- Front half of a patient's handset. Datum: the parting plane (z = 0) and the middle of the top edge; y runs up.
- Board: 77 mm wide above, narrowing to about 51; y = -3.5 to -138.5; front face at z = 8.5. Screws, 2.9 mm, come from behind at (±32.5, -65) and (±19, -130) and end at z = 14.3.
- On the board: a display, 5.2 high, visible area 60 x 43 at y = -33; rubber keys, 8.7 high, with 5.5 high skirts to hold down.
- Oval keys: three 11 x 7 at x = -16, 0, 16, y = -65; one 33 x 28 at y = -87; two 20 x 12 at x = ±12.5, y = -113.
- A chip card, 54 x 0.76, enters at the top at z = 0.3 and stands 6 proud; protect it.
- A cord leaves below through an 8 mm hole on z = 0.
- Held in one hand, disinfected. 300 a year.

The face carries a window, six key openings and screw posts, all of which one small mould forms together. ABS is tough enough for a handset, and a 2 mm wall with 2 degrees of draft fills and releases well.

The shell is 16 mm deep, so its inner face lies at z = 14, right on the keys' skirts, and the keys stand 1.2 mm out of the rim. The outline follows the board: 84 mm wide at the display, about 60 mm at the grip.

Each key has 0.25 mm of gap all round. At least 4 mm of face is left between openings, so the bars don't break. The face is sunk 0.4 mm, starting 6 mm in from the outline. A clear polyester film, 68 x 51 mm and 0.25 mm thick with its glue, is stuck into the sunk face over the window and lies 0.15 mm below the rim. A bare window wouldn't keep disinfectant out: the display ends at z = 13.7, which leaves an open gap of 0.3 mm under the face, and the board lies behind it. The film has 4 mm to hold on all round, and only this border carries glue, so the view stays clear.

Four posts end at z = 8.5 and press on the board. Their 2.3 mm pilot holes give the screws 5.8 mm of bite.

At the top, a slot 54.8 mm wide and 1.4 mm high admits the card. Two lugs stand 7 mm out beside it, 1 mm further than the card. Half of the cord's hole lies in the lower edge.

The part in build123d (millimetres):

```python
"""Handset front."""

from math import radians, tan
from build123d import *

HANDSET_CORNERS = [(29, -156, 12), (31, -96, 25), (42, -76, 25), (42, 0, 10)]
CASE_H, CASE_WALL, CASE_DRAFT, FACE_RIM, FACE_DEPTH = 16, 2, 2, 6, 0.4
CASE_SCREWS = [(-32.5, -65), (32.5, -65), (-19, -130), (19, -130)]
PANEL_Z = 8.5
WINDOW_Y, WINDOW = -33, (60, 43)
SOFT_KEYS, SOFT_KEY = [(-16, -65), (0, -65), (16, -65)], (11, 7)
RUN_KEYS, RUN_KEY = [(-12.5, -113), (12.5, -113)], (20, 12)
ARROWS_Y, ARROWS = -87, (33, 28)
CARD = (54, 85.6, 0.76)  # ISO 7810 ID-1
CUT = Mode.SUBTRACT


def rod(d, start, end, at=((0, 0),), plane=Plane.XY, mode=Mode.ADD):
    """Cylinders square to a plane, from start to end."""
    with Locations(*[plane.location * Pos(*p, (start + end) / 2) for p in at]):
        Cylinder(d / 2, abs(end - start), mode=mode)


def bore(d, start, end, at=((0, 0),), plane=Plane.XY):
    rod(d, start, end, at, plane, CUT)


def slab(xs, ys, zs, mode=Mode.ADD):
    with Locations((sum(xs) / 2, sum(ys) / 2, sum(zs) / 2)):
        Box(abs(xs[1] - xs[0]), abs(ys[1] - ys[0]), abs(zs[1] - zs[0]), mode=mode)


def outline(corners, plane=Plane.XY):
    """A polygon; a corner with a third number is rounded to that radius."""
    clockwise = sum(a[0] * b[1] - a[1] * b[0] for a, b in zip(corners, [*corners[1:], corners[0]])) < 0
    face = Face(Wire.make_polygon([c[:2] for c in (corners[::-1] if clockwise else corners)]))
    for x, y, r in (c for c in corners if len(c) == 3):
        face = face.fillet_2d(r, [face.vertices().sort_by_distance((x, y, 0))[0]])
    return plane * face


def both_sides(half):
    return [*half, *[(-c[0], *c[1:]) for c in half[::-1] if c[0]]]


def grown(corners, by):
    """The corners of a counter-clockwise rounded polygon, moved outward."""
    out = []
    for before, (x, y, r), after in zip([corners[-1], *corners], corners, [*corners[1:], corners[0]]):
        a, b = Vector(x - before[0], y - before[1]).normalized(), Vector(after[0] - x, after[1] - y).normalized()
        shift = Vector(a.Y + b.Y, -a.X - b.X) * (by / (1 + a.dot(b)))
        out.append((x + shift.X, y + shift.Y, r + (by if a.cross(b).Z > 0 else -by)))
    return out


def pillar(d, root, tip, at=((0, 0),), draft=1, plane=Plane.XY, mode=Mode.ADD):
    """Drafted round bosses or cores, d across at the root."""
    small = d - 2 * abs(tip - root) * tan(radians(draft))
    with Locations(*[plane.location * Pos(*p, (root + tip) / 2) for p in at]):
        Cone(*((d / 2, small / 2) if tip > root else (small / 2, d / 2)), abs(tip - root), mode=mode)


def case_body(inset, side):
    depth = CASE_H - inset
    wires = [outline(grown(both_sides(HANDSET_CORNERS), -inset - z * tan(radians(CASE_DRAFT))), Plane.XY.offset(side * z)).outer_wire() for z in (0, depth)]
    body = Solid.make_loft(wires, ruled=True)
    return body.fillet(4.5 - inset, body.edges().group_by(Axis.Z)[-1 if side > 0 else 0])


def case_half(side):
    add(case_body(0, side))
    for x in (-29.5, 29.5):  # the lugs that guard the card
        extrude(outline([(x - 1.8, -1), (x + 1.8, -1), (x + 1.5, 7), (x - 1.5, 7)]), 7, dir=(0, 0, side), taper=2)
    add(case_body(CASE_WALL, side), mode=CUT)
    bore(8, 140, 160, plane=Plane.XZ)


def ovals(size, more, at, z):
    with BuildSketch(Plane.XY.offset(z), mode=Mode.PRIVATE) as sketch:
        with Locations(*at):
            Ellipse(size[0] / 2 + more, size[1] / 2 + more)
    return sketch.sketch


ceiling = CASE_H - CASE_WALL
with BuildPart() as part:
    case_half(1)
    extrude(outline(grown(both_sides(HANDSET_CORNERS), -FACE_RIM), Plane.XY.offset(CASE_H)), -FACE_DEPTH, mode=CUT)  # takes the clear film that closes the window
    pillar(6.4, ceiling + 0.5, PANEL_Z, CASE_SCREWS)
    bore(2.3, PANEL_Z, ceiling + 0.8, CASE_SCREWS)
    slab((-WINDOW[0] / 2, WINDOW[0] / 2), (WINDOW_Y - WINDOW[1] / 2, WINDOW_Y + WINDOW[1] / 2), (ceiling, CASE_H), CUT)
    for size, at in ((SOFT_KEY, SOFT_KEYS), (RUN_KEY, RUN_KEYS), (ARROWS, [(0, ARROWS_Y)])):
        extrude(ovals(size, 0.25, at, ceiling), CASE_WALL, mode=CUT)
    slab((-CARD[0] / 2 - 0.4, CARD[0] / 2 + 0.4), (-4, 1), (0, 1.4), CUT)

result = part.part
```
